We need the plate that closes the top of a grab's rotator housing and carries the exchangeable coupler head; 120 a year. Measure from the rotation axis, x forward.

Below it, welded on, stand side walls at y ±134 to ±154 and leaning end walls whose tops lie at about x ±190 to ±205. The rear one has a notch in its top edge at y ±62, 25 mm wide and 27 mm deep, for a bolt's nut. Above it lies the head's plate, 430 x 390 mm and 20 mm thick, held by M16 bolts at x ±85 and ±165, y ±178; at x −192, y ±62; and at x 165, y ±105. Two 16 mm dowels at y ±142 locate it.

With the head off, the motor must go in from above: 96 mm square, centred at x −97.5, with a valve block that reaches y 90 between x −131 and −14. A 76 mm spindle on the axis must lift out. The joint sees 73 kN m of tilting moment in any direction. Outdoors, painted.

The side bolts stand 24 mm outside the walls, so the plate bends there. 73 kN m over 356 mm and four bolts is 51 kN each; 51 kN × 24 mm on an 80 mm strip of 20 mm plate gives 230 MPa. S355 takes that and welds to the walls.

It is laser-cut to the head plate's 430 x 390 mm. An eight-sided hatch, 330 x 230 mm, lets motor and spindle through and leaves 19 mm inside the side walls for their welds.

Ten bolts pass through 17.5 mm holes to nuts that can be reached from outside. The two at x 165, y ±105 lie inside the walls, where no spanner gets to a nut, so these holes are tapped M16.

The dowel holes are blind, 13.5 mm deep. Facing, drilling and reaming follow the welding, which would otherwise warp the joint.

CAD program (OpenSCAD, mm):

```openscad
// Top flange.

$fn = 96;
eps = 0.01;

SIDES = [-1, 1];
M16_D = 16;
M16_CLEAR = 17.5;
LEAD = 1;  // lead-in chamfer of the dowel holes
PLATE_WELD = 8;

WALL_Y = 134;
WALL_T = 20;
FLANGE_L = 430;
FLANGE_W = 390;
FLANGE_T = 20;
FLANGE_R = 8;
SIDE_BOLTS = [for (side = SIDES, x = [-165, -85, 85, 165]) [x, side * (WALL_Y + WALL_T + PLATE_WELD + M16_D)]];
END_BOLTS = [for (side = SIDES) [165, side * 105]];
REAR_BOLTS = [for (side = SIDES) [-192, side * 62]];
DOWELS = [for (side = SIDES) [0, side * 142]];
DOWEL_D = 16;
DOWEL_L = 24;

hatch = [[165, -50], [165, 50], [125, 115], [-125, 115]];  // the motor goes in here
HATCH_R = 20;

module plate_outline() {
    offset(r = FLANGE_R)
        square([FLANGE_L - 2 * FLANGE_R, FLANGE_W - 2 * FLANGE_R], center = true);
}

module hatch_outline() {
    offset(r = HATCH_R) offset(delta = -HATCH_R)
        polygon(concat(hatch, [for (p = hatch) -p]));
}

// Blind, flat-bottomed hole with a lead-in chamfer, down from z = 0
module dowel_hole() {
    r = DOWEL_D / 2;
    depth = DOWEL_L / 2 + 1.5;
    rotate_extrude()
        polygon([[0, -depth], [r, -depth], [r, -LEAD], [r + LEAD + eps, eps], [0, eps]]);
}

difference() {
    linear_extrude(FLANGE_T) plate_outline();

    translate([0, 0, -eps])
        linear_extrude(FLANGE_T + 2 * eps) {
            hatch_outline();
            for (p = concat(SIDE_BOLTS, REAR_BOLTS))
                translate(p) circle(d = M16_CLEAR);
            // tapped M16, at the thread's outer diameter
            for (p = END_BOLTS)
                translate(p) circle(d = M16_D);
        }

    for (p = DOWELS)
        translate([p[0], p[1], FLANGE_T]) dowel_hole();
}
```
